Clear cover wanted for the navigation lamp at the tip of a drone's arm. Students will bump it into fences, and it flies in drizzle and sun.

Behind it is a flat metal end face, round and 47 mm across, but squared off at the top to a width of 50 mm. A bore of 38.4 mm opens in its middle. Measured from the centre of that circle, two tapped M3 holes lie 17.5 mm to either side and 17 mm up. A split lug, 16 mm wide, hangs from the circle and ends 32 mm below the centre; please cover its raw end too.

The LED board is a disc of 42.4 mm, 1.6 mm thick. It lies against the end face, inside your cover, and its lead comes from behind. Light has to show outward and to the sides.

A fitter must be able to take the lamp off with one key. Six go on each aircraft, 1,800 a year.

It has to be clear and survive knocks, which points to polycarbonate, in a UV-stabilised grade because the plain one yellows and turns brittle in the sun, and 1,800 a year should pay for a mould.

The flange matches the 47 mm end face. Inside it, a recess 1.6 mm deep takes the LED board flush, so the board is glued into the cover and both come off together with two screws. A soldered lead would take an iron as well as the key, so the lead plugs in and is pulled off by hand. The board's designer is asked for a two-pole side-entry socket on its back, at most 5 mm high with the plug in it, and both within 15 mm of the centre, so that they stand free in the bore. The lead's designer is asked for the plug and 30 mm of slack, which tucks into the bore. The cover leaves the board's back bare for them. The screws sit in bosses 3.6 mm high, level with the flange.

From there a skirt about 41 mm across rises to 12 mm and a narrower eye to 18 mm, so light leaves sideways as well as outward. The skirt's wall is about 2 mm. Eight short ribs stand round the skirt.

A hollow tab 24 mm wide runs down to 36 mm below the centre and covers the lug's end with 4 mm to spare on each side and below. The mould is gated at the tab's end, away from the light. All walls have draft toward the open side.

The part in CadQuery (millimetres):

```python
"""Lamp lens. The origin is the centre of the round end face; y points up, and z outward from the metal."""

import cadquery as cq

DRAFT = 1  # degrees, on mouldings
CLEAR = {2.5: 2.9, 3: 3.4, 4: 4.5, 5: 5.5}  # clearance holes by thread
BOARD_T = 1.6
POD_D = 47
LAMP_D, LAMP_H, LAMP_WALL, LAMP_FLANGE, LAMP_EYE = 41, 12, 2, 3.6, (32, 18)
LAMP_TAB, LAMP_RIBS, LAMP_BOARD_D = (24, 36, 11), (-20, 10, 75, 105, 170, 200, 230, 310), 42.4
LAMP_SCREWS = [(-17.5, 17), (17.5, 17)]


def half_section(points):
    """The outline (radius, height) of a piece that is round about z."""
    return cq.Workplane("XZ").polyline(points).close()


def lamp_body():
    (eye, top), (tab, reach, depth) = LAMP_EYE, LAMP_TAB
    body = half_section([(0, 0), (POD_D / 2, 0), (POD_D / 2 - 0.1, LAMP_FLANGE), (LAMP_D / 2, LAMP_FLANGE), (LAMP_D / 2 - 0.4, LAMP_H), (eye / 2 + 2, LAMP_H + 1), (eye / 2 + 1, top), (eye / 2 - 3, top),
                         (eye / 2 - 4, top - 1.5), (0, top)]).revolve(360, (0, 0, 0), (0, 1, 0))
    boss = cq.Solid.makeCone(4, 3.9, LAMP_FLANGE)
    body = body.union(cq.Workplane().pushPoints(LAMP_SCREWS).eachpoint(lambda loc: boss.moved(loc)))
    rib = cq.Workplane().center(POD_D / 2 - 3.3, 0).rect(6, 2).extrude(LAMP_H - 1, taper=DRAFT)
    for angle in LAMP_RIBS:
        body = body.union(rib.rotate((0, 0, 0), (0, 0, 1), angle))
    profile = cq.Sketch().rect(tab, reach - 10).vertices().fillet(5).reset()
    return body.union(
        cq.Workplane(origin=(0, -reach + (reach - 10) / 2, 0)).placeSketch(profile).extrude(depth, taper=2 * DRAFT)
    )


def lamp_room():
    (eye, top), (tab, reach, depth), bore = LAMP_EYE, LAMP_TAB, LAMP_D / 2 - LAMP_WALL
    profile = cq.Sketch().rect(tab - 2 * LAMP_WALL, reach - 12).vertices().fillet(3).reset()
    room = (
        cq.Workplane(origin=(0, LAMP_WALL - reach + (reach - 12) / 2, 0))
        .placeSketch(profile)
        .extrude(depth - LAMP_WALL, taper=2 * DRAFT)
        .cut(cq.Workplane(obj=cq.Solid.makeCone(LAMP_BOARD_D / 2 + 1.2, LAMP_BOARD_D / 2 + 1.4, depth)))
    )
    bowl = half_section([(0, 0), (LAMP_BOARD_D / 2 + 0.2, 0), (LAMP_BOARD_D / 2 + 0.1, BOARD_T), (bore, BOARD_T), (bore - 0.2, LAMP_H - 1.5), (eye / 2, LAMP_H - 0.5), (eye / 2 - 1, top - 3.5), (0, top - 2.5)])
    room = room.union(bowl.revolve(360, (0, 0, 0), (0, 1, 0)))
    return room.union(cq.Workplane().pushPoints(LAMP_SCREWS).circle(CLEAR[3] / 2).extrude(LAMP_FLANGE))


result = lamp_body().cut(lamp_room())
```
